We need the tube that carries the wrist of a 30 kg robot arm, 400 a year. Datum: its root face, square to its axis.

- Root: an iron collar, 218 outside, with a 176 bore to centre in, eight M8 threads on a 196 circle and a 6 mm dowel on the same circle, at the top, midway between two threads.
- Tip, at 620: the wrist has a 78.04 bore that takes a spigot 5 long, eight M8 threads on a 92 circle and a 6 mm dowel at radius 48, also at the top, midway between two threads. These screws can only be reached from inside the tube.
- Four leads, 5 and 6 mm thick, run through with their plugs.
- Customers hang hoses on it: M6 points on top at 192 and 423, and a pair 34 apart underneath at 578.
- A 4 mm gauge pin enters from above at radius 131, 11 from the datum.

An emergency stop bends the root with 2110 N m. Weight here costs motor torque at two joints.

Bending and low weight ask for a wide, thin tube. I cast it in A356-T6 with walls of about 7 mm, lying in sand round one core, and turn both ends.

It tapers from 169 mm at the root to a neck of about 131, then swells to 152 for the wrist joint. The neck can't shrink much further: the wrist's screw heads reach 92 + 13 = 105 mm across, and heads and key must pass straight down the bore, about 118 there. Even if the whole 2110 N m reached the neck, its section modulus of about 76 000 mm³ gives 28 MPa.

The root flange is 22 thick, with a turned face under the screw heads. Eight M8 on 196 see at most 4 × 2110 / (8 × 0.196) = 5.4 kN each, and 18 N m of tightening gives about 11. The 175.9 spigot is 0.1 loose, which is easy to turn at this size.

Pegs, the bar underneath and the gauge lug are cast on, so no thread breaks into the tube.

The part in build123d (millimetres):

```python
"""Forearm. z runs along the tube, from the root face at z = 0 to the tip; the top is toward +x."""

import math
from dataclasses import dataclass, replace
from functools import cache
from build123d import *

HERE = Location()
FLIP = Rot(180, 0, 0)
ACROSS = Rot(-90, 0, 0)  # z along +y
CENTRE = ((0, 0),)
PITCH = {3: 0.5, 4: 0.7, 5: 0.8, 6: 1, 8: 1.25, 10: 1.5, 12: 1.75, 16: 2}
CLEARANCE = {3: 3.4, 4: 4.5, 5: 5.5, 6: 6.6, 8: 9, 10: 11, 12: 13.5}
COUNTERBORE = {4: 8, 5: 10, 6: 11, 8: 15, 10: 18, 12: 20}
DRILL_POINT = 140
LARGE_PLAY = 0.1  # of the forearm's large turned spigot
PRESS = 0.02  # of a dowel in its hole
STOCK = 3  # on the faces of castings that are machined
DRAFT = 1.5


def level(axis, height, way=1):
    """A face square to an axis, at a height along it; way=-1 looks back."""
    return axis * Pos(0, 0, height) * (FLIP if way < 0 else HERE)


def polar(radius, angle):
    return radius * math.cos(math.radians(angle)), radius * math.sin(math.radians(angle))


def spaced(count, first=0):
    return tuple(first + 360 * k / count for k in range(count))


def circle_of(pcd, angles):
    return tuple(polar(pcd / 2, angle) for angle in angles)


def grid_of(xs, ys):
    return tuple((x, y) for x in xs for y in ys)


@dataclass(frozen=True, eq=False)
class Holes:
    """Like holes in one face, whose z points out of the metal. kind: drill, tap, ream, or flat for a counterbore."""

    kind: str
    d: float
    face: Location
    spots: tuple
    depth: float
    pitch: float = 0
    above: float = 1  # the cut begins so far above the face
    lead: float = 1  # the drill goes so far beyond a reamer

    @property
    def core(self):
        return {"tap": round(self.d - self.pitch + 0.001, 1), "ream": round(self.d - (0.2 if self.d <= 13 else 0.5), 1)}.get(self.kind, self.d)

    @property
    def core_depth(self):
        return self.depth + {"tap": 2 * self.pitch, "ream": self.lead}.get(self.kind, 0)

    @property
    def point(self):
        return 0 if self.kind == "flat" else self.core / 2 / math.tan(math.radians(DRILL_POINT / 2))

    @property
    def places(self):
        return [self.face * Pos(x, y) for x, y in self.spots]

    def on(self, place):
        """The same holes, as the piece that stands at this place has them."""
        return replace(self, face=place.inverse() * self.face)

    def at(self, place):
        return replace(self, face=place * self.face)

    def through(self, wall):
        return replace(self, depth=wall + 2 * self.pitch)


@dataclass(frozen=True, eq=False)
class Bolts:
    """Like screws. The heads bear on seat, and the thread begins grip below it."""

    size: int
    length: int
    seat: Location
    spots: tuple
    grip: float
    standard: str = "ISO4762"

    @property
    def places(self):
        return [self.seat * Pos(x, y) for x, y in self.spots]

    @property
    def tapped(self):
        pitch = PITCH[self.size]
        return Holes("tap", self.size, level(self.seat, -self.grip), self.spots, self.length - self.grip + 2 * pitch, pitch)

    @property
    def clear(self):
        return Holes("drill", CLEARANCE[self.size], self.seat, self.spots, self.grip + 1)

    @property
    def clear_from_below(self):
        return Holes("drill", CLEARANCE[self.size], level(self.seat, -self.grip, -1), tuple((x, -y) for x, y in self.spots), self.grip + STOCK + 1)

    def sunk(self, depth):
        return Holes("flat", COUNTERBORE[self.size], level(self.seat, depth), self.spots, depth)

    def at(self, place):
        return replace(self, seat=place * self.seat)


DOWEL = (6, 16)
GAUGE_PIN = (4, 6)


def dowel_holes(face, spot, dowel=DOWEL):
    """A dowel across a joint face: its tight hole below the face, and the sliding one above it."""
    d, depth = dowel[0], dowel[1] / 2 + 1
    return Holes("ream", d - PRESS, face, (spot,), depth), Holes("ream", d + PRESS, face * FLIP, ((spot[0], -spot[1]),), depth)


def gauge_hole(axis, radius, height, angle=0):
    """Each axis has one in both its links. They line up at its zero, where a two-pin gauge drops in to set the encoder."""
    return Holes("ream", GAUGE_PIN[0], axis * Rot(0, 0, angle) * Pos(radius, 0, height) * Rot(0, 90, 0), CENTRE, GAUGE_PIN[1], lead=0)


OUTPUT_4 = 216
COLLAR_D = 218
COLLAR_LENGTH = 74
COLLAR_BORE = 176
COLLAR_AT = level(HERE, OUTPUT_4)
FOREARM_AT = level(COLLAR_AT, COLLAR_LENGTH)
TUBE_LENGTH = 620
TUBE = [(84.5, 26, 4), (78, 190), (69.5, 460), (64.5, 558, 200), (76, 614, 30)]  # radius, height
TUBE_WALL = 7
TUBE_FLANGE = 22
WRIST_SPIGOT = 78
WRIST_LEDGE = 18
SPIGOT_LENGTH = 5
FOREARM_PEGS = ((192, 92), (423, 88))  # on top, for the user's dress pack: along the tube, radius of the top
FOREARM_BAR = (578, 86, 54, 18)  # across the underside: along the tube, radius of its face, length, width
FOREARM_BOLTS = Bolts(8, 40, level(FOREARM_AT, TUBE_FLANGE), circle_of(196, spaced(8, 22.5)), TUBE_FLANGE)  # heads stand on a turned face
FOREARM_LUG = 131  # radius of its top
WRIST_BOLTS = Bolts(8, 35, level(FOREARM_AT, TUBE_LENGTH - WRIST_LEDGE, -1), circle_of(92, spaced(8, 22.5)), WRIST_LEDGE)
COLLAR_DOWEL = dowel_holes(FOREARM_AT, (98, 0))
WRIST_DOWEL = dowel_holes(level(FOREARM_AT, TUBE_LENGTH), (48, 0))
FOREARM_HOLES = [
    *[holes.on(FOREARM_AT) for holes in (FOREARM_BOLTS.clear_from_below, WRIST_BOLTS.clear_from_below)],
    *[replace(holes.on(FOREARM_AT), lead=0) for holes in (COLLAR_DOWEL[1], WRIST_DOWEL[0])], gauge_hole(HERE, FOREARM_LUG, TUBE_FLANGE / 2),
]
PEG_HOLES = [Holes("tap", 6, Pos(-FOREARM_BAR[1], 0, FOREARM_BAR[0]) * Rot(0, -90, 0), grid_of((0,), (-17, 17)), 9, PITCH[6]),
             *[Holes("tap", 6, Pos(top, 0, z) * Rot(0, 90, 0), CENTRE, 9, PITCH[6]) for z, top in FOREARM_PEGS]]


def corners(points):
    """The points of an outline, with each chamfer drawn out."""
    drawn = []
    for before, (x, y, *edge), after in zip([points[-1], *points], points, [*points[1:], points[0]]):
        if edge and edge[0] < 0:
            drawn += [tuple(Vector(x, y) - (Vector(*other[:2]) - Vector(x, y)).normalized() * edge[0])[:2] for other in (before, after)]
        else:
            drawn.append((x, y, *edge))
    return drawn


def outline(points):
    """A sketch through points; a third number rounds that corner or, if negative, chamfers it."""
    points = corners(points)
    with BuildSketch(mode=Mode.PRIVATE) as sketch:
        Polygon(*[point[:2] for point in points], align=None)
        for x, y, radius in [point for point in points if len(point) > 2]:
            fillet(sketch.vertices().sort_by_distance((x, y, 0))[0], radius)
    return sketch.sketch


def turned(half, at=HERE, mode=Mode.ADD):
    """Revolves a half section of (radius, height) points about the z of a place."""
    return revolve(at * (Plane.XZ * outline(half)), Axis(at), mode=mode)


def solid_half(rim):
    """The half section of a solid of revolution with this outside."""
    return [(0, rim[0][1]), *rim, (0, rim[-1][1])]


def block(size, start, end, at=HERE, mode=Mode.ADD, taper=0):
    """A prism with round corners, (length, width, radius), along the z of a place."""
    with BuildSketch(mode=Mode.PRIVATE) as sketch:
        RectangleRounded(*size) if size[2] else Rectangle(*size[:2])
    extrude(level(at, start) * sketch.sketch, end - start, taper=taper, mode=mode)


def drill(groups):
    for holes in groups:
        wall = [(0, holes.above), (holes.d / 2, holes.above), (holes.d / 2, -holes.depth)]
        pilot = sorted({(holes.core / 2, -holes.depth), (holes.core / 2, -holes.core_depth)}, reverse=True) if holes.core < holes.d else []
        cutter = turned([*wall, *pilot, (0, -holes.core_depth - holes.point)], mode=Mode.PRIVATE)
        with Locations(holes.places):
            add(cutter, mode=Mode.SUBTRACT)


@cache
def forearm_outside():
    with BuildPart() as forearm:
        turned(solid_half([(COLLAR_BORE / 2 + STOCK, -SPIGOT_LENGTH - 2), (COLLAR_BORE / 2 + STOCK + 1, -2), (COLLAR_D / 2, -1.5), (COLLAR_D / 2, TUBE_FLANGE + STOCK, 7), *TUBE, (TUBE[-1][0], TUBE_LENGTH + 1.5),
                           (WRIST_SPIGOT / 2 + STOCK + 1, TUBE_LENGTH + 2.5), (WRIST_SPIGOT / 2 + STOCK, TUBE_LENGTH + SPIGOT_LENGTH + 2)]))
        for z, top in FOREARM_PEGS:
            turned(solid_half([(14, -34), (9, 0, 2)]), Pos(top, 0, z) * Rot(0, 90, 0))
        z, face, length, width = FOREARM_BAR
        for side in (HERE, FLIP):
            block((36, width, 4), 0, length / 2, Pos(18 - face, 0, z) * ACROSS * side, taper=DRAFT)
        for way in (1, -1):  # lug for the gauge pin
            extrude(Plane((0, 0, 0), (1, 0, 0), (0, way, 0)) * outline([(100, -way * 1), (FOREARM_LUG, -way * 1, 3), (FOREARM_LUG, -way * 21, 3), (100, -way * 21)]), 16, taper=2)
    return forearm.part


@cache
def forearm_room():
    ledge = TUBE_LENGTH - WRIST_LEDGE - 2
    with BuildPart() as room:
        turned(solid_half([(TUBE[0][0] - TUBE_WALL, -SPIGOT_LENGTH - 4), *[(r - TUBE_WALL, z) for r, z, *_ in TUBE[:3]], (58, TUBE[3][1], 200), (67, ledge, 4), (31, ledge), (31, TUBE_LENGTH + SPIGOT_LENGTH + 4)]))
    return room.part


TUBE_BORE = 68
LEDGE_FACE = 107  # turned, under the heads of the wrist's screws
ROOT_CUT = [(0, -10), (0, -SPIGOT_LENGTH), (COLLAR_BORE / 2 - LARGE_PLAY / 2, -SPIGOT_LENGTH, -1), (COLLAR_BORE / 2 - LARGE_PLAY / 2, 0), (135, 0), (135, -10)]
HEAD_CUT = [(90, TUBE_FLANGE), (112, TUBE_FLANGE), (112, TUBE_FLANGE + 6), (90, TUBE_FLANGE + 6)]
TIP_CUT = [(0, TUBE_LENGTH - WRIST_LEDGE - 4), (LEDGE_FACE / 2, TUBE_LENGTH - WRIST_LEDGE - 4), (LEDGE_FACE / 2, TUBE_LENGTH - WRIST_LEDGE), (TUBE_BORE / 2, TUBE_LENGTH - WRIST_LEDGE),
           (TUBE_BORE / 2, TUBE_LENGTH + SPIGOT_LENGTH, -1), (WRIST_SPIGOT / 2, TUBE_LENGTH + SPIGOT_LENGTH, -1), (WRIST_SPIGOT / 2, TUBE_LENGTH), (80, TUBE_LENGTH), (80, TUBE_LENGTH + 10), (0, TUBE_LENGTH + 10)]

with BuildPart() as forearm:
    add(forearm_outside())
    add(forearm_room(), mode=Mode.SUBTRACT)
    for cut in (ROOT_CUT, HEAD_CUT, TIP_CUT):
        turned(cut, mode=Mode.SUBTRACT)
    drill([*FOREARM_HOLES, *PEG_HOLES])

result = forearm.part
```
